A toggle joins the foot of a fuse tube to a trunnion, straight in service and folding by 71° when the fuse melts; this part is its upper half. From the trunnion's axis, with the tube upright, the tube's axis lies 32.5 mm ahead, its foot, 22.85 mm across, starts 17.5 mm up, its 24 mm shoulder sits 42 mm up, and its 17 mm liner must stay unpierced; a toggle pin, stepped from 6 to 4.8 mm, crosses an 18 mm wide knuckle 6.5 mm ahead and 35.5 mm up, a stop pad faces forward 10 mm ahead and 20 to 25 mm up, and a latch window, 9 mm wide, has its front edge 17.5 mm ahead and about 5 mm up. Contact thrust is 68 N, the holder's fall puts an estimated 37 N m between pin and pad, and 30,000 a year work in salty rain.

Socket, fork, stop and latch are sand cast in one piece of brass; cores form the bore and the fork's gap.

The ears are 4 mm thick and 20 mm apart, which leaves the knuckle 1 mm on each side. Their holes, 4.9 and 6.1 mm, suit the stepped pin. A heel, milled 10 mm ahead of the trunnion's axis, meets the stop pad and keeps the toggle from bending backward. It stands only 13 mm below the pin, so the fall gives 37 N m / 13 mm = 2.8 kN there; drop tests must prove it.

Under the heel a finger 5.5 mm wide reaches down through the latch window. Its front face is milled at 17.5 mm, where the window's edge stops the fold.

The 23 mm bore is 0.15 mm loose for epoxy, and a ledge carries the tube's shoulder. A 3 mm cross pin, 11.5 mm off the tube's axis, locks the joint and misses the liner.

The part in OpenSCAD (millimetres):

```openscad
// Lower ferrule.

$fn = 96;
eps = 0.01;

CAST_DRAFT = 1.5;
STOCK = 1.5;
JOURNAL_END = 37;
TUBE_X = 32.5;
TUBE_SEAT_D = 23;
FERRULE_D = 28.5;
PIN_D = 3;
PIN_OFF = 11.5;
LOWER_Z = 18.5;
LOWER_L = 24.2;
LOWER_PIN = 28;
SHOULDER_Z = 42;  // seat of the tube's shoulder in the lower ferrule
SHOULDER_D = 24.4;
TOGGLE = [6.5, 35.5];
EAR_R = 7;
EAR_IN = 10;
EAR_ROOT = 15;  // the ears' root meets the trunnion's top at the end of the fold
TOGGLE_HOLES = [4.9, 6.1];
HEEL_X = 10;
HEEL_W = 14;
LIP_W = 9;
HEEL = [[HEEL_X - STOCK, 19.8, 1], [22, 19], [22, 27], [HEEL_X - STOCK, 24.5, 1]];
LATCH_X = 17.5;
LATCH_W = 5.5;
LATCH = [[12.5, 1.5, 1.5], [LATCH_X + STOCK, 1.5, 1.5], [LATCH_X + STOCK, 22], [11, 22]];
LATCH_CUTTER = 6.35;
LATCH_CUTS = [[HEEL_X, -1, 16, 25], [LATCH_X, 1, -2, 9]];  // milled faces: place, side, from, to
LIP = [[45, 26], [46.3, 26], [49, 44, 10], [49, 55, 1.8], [45, 55, 1.8]];
KNUCKLE_Y = 9;

// Outward normal of an edge of a counterclockwise outline.
function normal(a, b) = let (e = b - a) [e.y, -e.x] / norm(e);

// The arc that rounds corner p between its neighbours a and b.
function arc(a, p, b, r) =
    let (
        m = normal(a, p),
        n = normal(p, b),
        centre = p - r * (m + n) / (1 + m * n),
        start = atan2(m.y, m.x),
        turn = acos(m * n),
        steps = ceil($fn * turn / 360)
    )
    [for (i = [0 : steps])
        let (t = start + turn * i / steps)
        centre + r * [cos(t), sin(t)]];

// A convex, counterclockwise outline through corners, rounded where they have a radius.
module outline(points) {
    n = len(points);
    xy = [for (p = points) [p[0], p[1]]];
    polygon([for (i = [0 : n - 1])
        each len(points[i]) > 2
            ? arc(xy[(i + n - 1) % n], xy[i], xy[(i + 1) % n], points[i][2])
            : [xy[i]]]);
}

// A cast feature on both sides of the parting, y = 0, with draft on all its walls.
module drafted(points, depth, angle = CAST_DRAFT) {
    rotate([90, 0, 0])
        hull() {
            linear_extrude(eps, center = true)
                outline(points);
            linear_extrude(2 * depth, center = true)
                offset(delta = -depth * tan(angle))
                    outline(points);
        }
}

module cross_hole(centre, d) {
    translate([centre.x, 0, centre.y])
        rotate([90, 0, 0])
            cylinder(d = d, h = 4 * JOURNAL_END, center = true);
}

module ears() {
    x = TOGGLE.x;
    z = TOGGLE.y;
    r = EAR_R;
    difference() {
        drafted([[x - r, z - r, r - 0.5], [TUBE_X, z - r], [TUBE_X, z + r], [x - r, z + r, r - 0.5]], LOWER_PIN / 2);
        linear_extrude(2 * z)
            outline([[-r, -EAR_IN], [EAR_ROOT, -EAR_IN, 2], [EAR_ROOT, EAR_IN, 2], [-r, EAR_IN]]);
    }
}

module barrel() {
    wall = FERRULE_D / 2;
    top = LOWER_Z + LOWER_L;
    translate([TUBE_X, 0, 0])
        rotate_extrude()
            polygon([[0, LOWER_Z - 2], [wall, LOWER_Z], [wall, top], [0, top + 2]]);
}

// The barrel with its ears, heel, latch and lip, without the bore.
module lower_casting() {
    ears();
    barrel();
    drafted(HEEL, HEEL_W / 2);
    drafted(LATCH, LATCH_W / 2);
    drafted(LIP, LIP_W / 2);
}

module bore() {
    translate([TUBE_X, 0, 0])
        cylinder(d = TUBE_SEAT_D, h = SHOULDER_Z + eps);
    translate([TUBE_X, 0, SHOULDER_Z])
        cylinder(d = SHOULDER_D, h = LOWER_L);
}

module toggle_holes() {
    for (i = [0, 1])
        translate([TOGGLE.x, 0, TOGGLE.y])
            rotate([i == 0 ? 90 : -90, 0, 0])
                cylinder(d = TOGGLE_HOLES[i], h = LOWER_PIN);
}

module latch_cuts() {
    for (cut = LATCH_CUTS)
        hull()
            for (z = [cut[2], cut[3]])
                translate([cut[0] + cut[1] * LATCH_CUTTER / 2, 0, z])
                    rotate([90, 0, 0])
                        cylinder(d = LATCH_CUTTER, h = 2 * KNUCKLE_Y, center = true);
}

difference() {
    lower_casting();
    bore();
    toggle_holes();
    cross_hole([TUBE_X - PIN_OFF, TOGGLE.y], PIN_D);
    latch_cuts();
}
```
